A robot's wiring box, 130 × 222 mm outside and open at the top, must be closed against dust and still let a moving cable duct out. From the middle of the opening, with x along the short side, the box has M3 threads at (±52, ±101), and the duct's fitting stands at (29, −65): thread M40×1.5, a 55 mm flange above and a locknut 46 mm across flats below, carrying up to 1 kg of duct and leads that sway at each move. The leads and air tubes run through the fitting and are tied to the box 16 mm below the flange. Some leads carry 200 V, and the box is earthed. Suction of 45 Nl/min draws on the box and on the robot's axes, which are open to it. The room is a Class 10 cleanroom, the lid comes off for service, and 200 are made yearly.

Nothing here needs depth, so the lid is a flat sheet that lies on the box's rim. The joint has no gasket: the suction draws room air in through it, which should keep the dust inside. The axes take an unknown share of the 45 Nl/min, so particles must be counted along the joint while the robot runs. The lid is cut by laser from 1.52 mm 5052-H32 and anodised, which gives a surface that wipes clean and doesn't flake.

It matches the box's 130 × 222 mm outline, with 2 mm corner radii so that no sharp point catches a glove. Four 3.4 mm holes give the M3 screws 0.4 mm of play for the box's folding tolerance. Anodising insulates, so a serrated washer under each screw's head must bite through it and earth the lid.

The duct's hole is 40.5 mm, half a millimetre over the thread. The fitting's flange and locknut clamp the sheet between them, and the flange backs it over a ring about 7 mm wide where the duct sways. The hole's edge stays nearly 16 mm from the nearest edge of the lid. With the fitting in the lid, duct and lid lift together, but the leads and tubes pass through both and keep the lid over the box. For work inside, the 200 V supply is switched off, the lid is raised a little and the tie cut; the lid then rises as far as leads and tubes give, and a new tie is fitted before it is closed. It comes right off only when leads and tubes are parted and drawn out of the duct.

So the lid as drawn misses a need: it doesn't come off for service. It must be cut in two across the box at y = −20, 17.5 mm clear of the flange, with a 120 × 24 mm strip under the cut that carries M3 clinch nuts and is screwed to both parts. The duct's part then stays on the box, and the other, 131 mm long, lifts right off. Two of the four screws in the rim hold and earth each part.

CAD program (OpenSCAD, mm):

```openscad
// Base box lid.

$fn = 96;

CLEAR_3 = 3.4;
X_STROKE = 650;
DEAD_LENGTH = 290;
X_LENGTH = X_STROKE + DEAD_LENGTH;
WIDTH = 136;
CAP_T = 10;
END_PLATE_T = 10;
SHEET_T = 1.52;
LIP_HOLE = 10;
BASE_BOX_L = 130;
BASE_BOX_W = 222;
BASE_LID_SCREWS = [-52, 52];
DUCT_THREAD = 40;
BASE_GLAND = [-108, 996];
CORNER_R = 2;
eps = 0.01;

BASE_BOX_X = -END_PLATE_T - BASE_BOX_L / 2;
BASE_BOX_Y = (WIDTH - BASE_BOX_W) / 2;
BASE_LIP_HOLES = [for (x = BASE_LID_SCREWS, side = [-1, 1]) [x, side * (BASE_BOX_W / 2 - LIP_HOLE)]];
BASE_GLAND_HOLE = [X_LENGTH + CAP_T - BASE_GLAND[1] - BASE_BOX_X, BASE_GLAND[0] - BASE_BOX_Y];

// Holes through the sheet.
module bore(points, d) {
    for (p = points)
        translate([p[0], p[1], -eps])
            cylinder(d = d, h = SHEET_T + 2 * eps);
}

// A rectangle with round corners.
module rounded(x, y, radius) {
    offset(r = radius)
        square([x - 2 * radius, y - 2 * radius], center = true);
}

difference() {
    linear_extrude(height = SHEET_T)
        rounded(BASE_BOX_L, BASE_BOX_W, CORNER_R);
    bore(BASE_LIP_HOLES, CLEAR_3);
    bore([BASE_GLAND_HOLE], DUCT_THREAD + 0.5);
}
```
